A toy drone's power button passes the thumb's push to a switch deep inside the body. 100,000 are needed a year. Heights are in mm above the ground, on the button's vertical axis.

1. The switch plunger's top is at 35.4. It closes after 0.25 of travel, at 1.6 N.
2. The button stands in a round well, 14.2 across, with its floor at 42.75.
3. The floor has a cross-shaped opening: one slot 6.2 × 1.9 on the axis, one 1.9 × 4.8 set 0.6 off it toward the tail.
4. A cover above has a 12.0 hole. Its underside is at 45.0 and its top near 47.5, sloping 4.5° with the body, up toward the tail.
5. The button must not fall out, and must go in one way round only.
6. A 30 N push must not all reach the switch.

The switch must click before anything else stops the button. A 13.4 mm flange therefore sits at 43.5, 0.75 mm above the well's floor. The switch uses 0.25 mm of that and a rubber pad under the stem less than 0.2 mm, so 0.3 mm is left for tolerances and for the board's give. A stem right on the plunger, with no pad, misses need 6. The board, 0.8 mm FR4 on screws 7.6 mm either side of the switch, bends less than 0.2 mm under 30 N, so the flange stays at least 0.3 mm above the well's floor. Only a sagging belly could close that gap, and fingers under the belly prevent it; the whole push then goes through the switch. The stem therefore ends at 36.9, 1.5 mm above the plunger, and presses on a nitrile rubber pad, 3.5 across, 1.5 thick and 50 Shore A. The main board's designer is asked to have the pad glued on the plunger, after soldering, as it can't pass the well's opening on the stem. The plunger is acetal, which glue hardly holds, so treat it with a primer for plastics and use cyanoacrylate: without the pad, the flange would land before the stem reached the plunger. Such rubber has a modulus of about 2.2 MPa, and the stem bears on 6 mm² of the pad, so at the click the pad yields at most 1.6 / (6 × 2.2) × 1.5 = 0.18 mm. To press even its whole 9.6 mm² down by 0.5 mm, a third of its thickness, takes about 1.7 MPa, or 17 N. The flange therefore lands at under 20 N, the rest of a hard push goes into the well, and need 6 is met. At 30 N the pad would yield nearly 0.7 mm, so the flange still lands if tolerances widen its gap by almost 0.2 mm.

The same flange keeps the button in, as it can't pass the 12 mm hole. It can lift 0.5 mm before it meets the cover.

It is moulded in ABS. The head is hollow under a roof of about 1.4 mm, which keeps most of its face from sinking. The ribs are also 1.4 mm thick where they meet the roof, and about 0.8 is usual, so a faint cross can show on the face; a fine texture in the mould hides it. A cross of two thin ribs, 9.7 mm long, reaches down to the pad with about 0.3 mm of room at the floor. One rib is offset by 0.6 mm to match the opening, so the top, cut at 4.5°, always slopes with the body.

The model, in build123d:

```python
"""Button. The y axis points to the tail."""

import math
from functools import cache
from build123d import *

WALL = 1.0
FINE_DRAFT = 0.8  # ribs, bosses and bores
BUTTON_D = 11.6
BUTTON_TOP = 48
BUTTON_SLOPE = 4.5
FLANGE_D = 13.4
FLANGE_Z = 43.5
STEM_RIBS = [(0, 5.4, 1.1), (0.6, 1.1, 4)]  # y, width, length; the cross goes through the floor one way only
BOARD_T = 0.8
BOARD_Z = 27.6
SWITCH_H = 7
PAD_T = 1.5  # rubber pad on the switch's plunger; it yields until the flange lands
BASE = (Align.CENTER, Align.CENTER, Align.MIN)
CUT = Mode.SUBTRACT


def rise(angle):
    return math.tan(math.radians(angle))


def cone(d, start, other, end, mode=Mode.ADD):
    """A cone at the current locations, d across at its start and other at its end."""
    radii = (d / 2, other / 2)
    with Locations((0, 0, min(start, end))):
        Cone(*(radii if end > start else radii[::-1]), abs(end - start), align=BASE, mode=mode)


def post(d, root, tip, mode=Mode.ADD):
    """A drafted boss or bore at the current locations, d across at its tip and wider toward its root."""
    cone(d + 2 * abs(tip - root) * rise(FINE_DRAFT), root, d, tip, mode)


def pin(d, start, end, mode=Mode.ADD):
    """A straight pin or hole at the current locations."""
    with Locations((0, 0, min(start, end))):
        Cylinder(d / 2, abs(end - start), align=BASE, mode=mode)


def rib(x, y, root, tip, mode=Mode.ADD):
    """A drafted rib or slot at the current locations, x by y at its tip and thicker toward its root."""
    more = 2 * abs(tip - root) * rise(FINE_DRAFT)
    ends = [Wire.make_rect(x + m, y + m, Plane.XY.offset(z)) for z, m in ((root, more), (tip, 0))]
    add(Solid.make_loft(ends, ruled=True), mode=mode)


@cache
def make_button():
    switch_top = BOARD_Z + BOARD_T + SWITCH_H
    face = Plane.XY.offset(BUTTON_TOP).rotated((BUTTON_SLOPE, 0, 0))
    with BuildPart() as button:
        post(BUTTON_D - 0.1, FLANGE_Z + WALL, BUTTON_TOP + 1)
        split(bisect_by=face, keep=Keep.BOTTOM)
        chamfer(button.faces().sort_by(Axis.Z)[-1].edges(), 0.3)
        pin(FLANGE_D, FLANGE_Z, FLANGE_Z + WALL)
        post(BUTTON_D - 2.1 * WALL, FLANGE_Z, BUTTON_TOP - 1.4, CUT)
        for y, width, length in STEM_RIBS:
            with Locations((0, y, 0)):
                rib(width, length, BUTTON_TOP - 1.4, switch_top + PAD_T)
    return button.part


result = make_button()
```
